The body's right side has a notch round the socket of an arch. Close it from inside, to keep rain and clippings off the electrics. 300 a year.

Datum: socket axis on the floor's top; x forward, y outboard, z up. The socket is 63.5 mm across and 114 high. The side wall, 1.5 mm thick, has its outer face at y 19 there, leans inward 0.443 mm per mm of height, and comes in 0.106 mm per mm forward. The notch spans x −60 to 120 at the floor and x −22 to 22 at its top, z 145. Behind x 0 the wall is fixed; ahead of it the wall belongs to a cover that lifts and slides forward.

The floor is cut back to y −36 between x −28 and 28, and from there out to the wall at x −52 and x 108. Cables run at y −145. The only load is a hose.

The liner has to make a bay round the socket, standing on what is left of the floor. Three flat panels do it: a back, 56 mm long and 146 mm high, about 16 mm behind the socket, and two cheeks that splay out to the wall. It is laser-cut from 1.5 mm DC01 and folded twice. With no load to carry, sheet as thin as the wall is enough, and it welds well to it.

The cheeks' outer edges follow the wall's lean and lap the notch by 4 mm at the floor. The rear cheek touches the fixed wall, to be welded there. The front one stays just over 1 mm inside the cover, which must slide past it.

The back's 146 mm lap the notch by 1 mm and still clear the cover by about 1 mm. At 143 mm it would stop 2 mm below the notch's top and leave a slit along it.

The cheeks end 23 mm below the back's top edge, since further up they would taper to a point too narrow to fold. That alone would leave a small open corner above each bend, which a direct jet could reach. The corner is 13 mm wide at the rear bend and 18 mm at the front one, so clippings could get in too. A wedge of closed-cell foam, 23 mm high, therefore fills each corner and meets the wall. It is glued to the back and to the cheek's top edge after painting. The front wedge is not glued to the cover, which lifts off it.

CAD program (CadQuery, mm):

```python
"""Right liner, in the mower's coordinates: x forward, y to the left, z up.

The brief's datum lies at x 332, y -328, z 375.04, and its y runs the other way.
"""

from math import tan
import cadquery as cq

T15 = 1.52
T30 = 3.04
RAIL_TOP = 372
FLOOR = RAIL_TOP + T30
COVER_X = (-112, 213, 797)
COVER_HALF, COVER_TAPER, COVER_LEAN = 360, (0.237, 0.106), 0.443
NOTCH_X, NOTCH_TOP = (272, 310, 354, 452), 520  # round each arch socket


def cover_half(x, z):
    return COVER_HALF - COVER_TAPER[x > COVER_X[1]] * abs(x - COVER_X[1]) - COVER_LEAN * (z - FLOOR)


def flank(side, x, z, inset=0):
    """A point on the cover's side."""
    return x, side * (cover_half(x, z) - inset), z


side = -1

snug, clear, top = 1.72, 3, NOTCH_TOP - 8  # how far it lies inside the fixed wall's outer face, and inside the cover's
x0, x1, x2, x3 = NOTCH_X[0] - 4, NOTCH_X[1] - 4, NOTCH_X[2] + 8, NOTCH_X[3] + 4


def back(x, inset, z):
    return x, flank(side, x, NOTCH_TOP + 2, inset)[1], z


# the sheet's outer face and inner face, seen from above, with sharp corners
up = cq.Vector(0, 0, 1)
outer = [
    cq.Vector(*p)
    for p in (flank(side, x0, FLOOR, snug), back(x1, snug, FLOOR), back(x2, clear, FLOOR), flank(side, x3, FLOOR, clear))
]
n0, n1, n2 = [up.cross(b - a).normalized() for a, b in zip(outer, outer[1:])]
inner = [
    outer[0] + n0 * T15,
    outer[1] + (n0 + n1) * (T15 / (1 + n0.dot(n1))),
    outer[2] + (n1 + n2) * (T15 / (1 + n1.dot(n2))),
    outer[3] + n2 * T15,
]

# back and cheeks, up to the cheeks' top
height = top - 14 - FLOOR
result = (
    cq.Workplane("XY", origin=(0, 0, FLOOR))
    .polyline([(p.x, p.y) for p in outer + inner[::-1]])
    .close()
    .extrude(height)
)
for corner, radius in ((outer[1], T15), (outer[2], T15), (inner[1], 2 * T15), (inner[2], 2 * T15)):
    middle = corner + up * (height / 2)
    result = result.edges(cq.selectors.NearestToPointSelector(middle.toTuple())).fillet(radius)

# the cheeks' sloping edges
for corner, toe in ((outer[1], outer[0]), (outer[2], outer[3])):
    along = toe - corner
    high = NOTCH_TOP + 2 - FLOOR
    slope = (
        cq.Workplane(cq.Plane(origin=corner, xDir=along, normal=along.cross(up)))
        .polyline([(0, high), (along.Length, 0), (along.Length, high)])
        .close()
        .extrude(5, both=True)
    )
    result = result.cut(slope)

# the back laps the notch's top by 1; foam wedges, not drawn here, are glued in after painting and fill the corners above the cheeks
width = (outer[2] - outer[1]).Length
lap = NOTCH_TOP + 1 - FLOOR
relief = height + T15
left = T15 * tan(n0.getAngle(n1) / 2) + T15 / 2
right = width - T15 * tan(n1.getAngle(n2) / 2) - T15 / 2
upper = (
    cq.Workplane(cq.Plane(origin=outer[1], xDir=outer[2] - outer[1], normal=n1 * -1))
    .polyline([
        (left, height), (right, height), (right, relief), (width, relief),
        (width, lap), (0, lap), (0, relief), (left, relief),
    ])
    .close()
    .extrude(-T15)
)
result = result.union(upper)
```
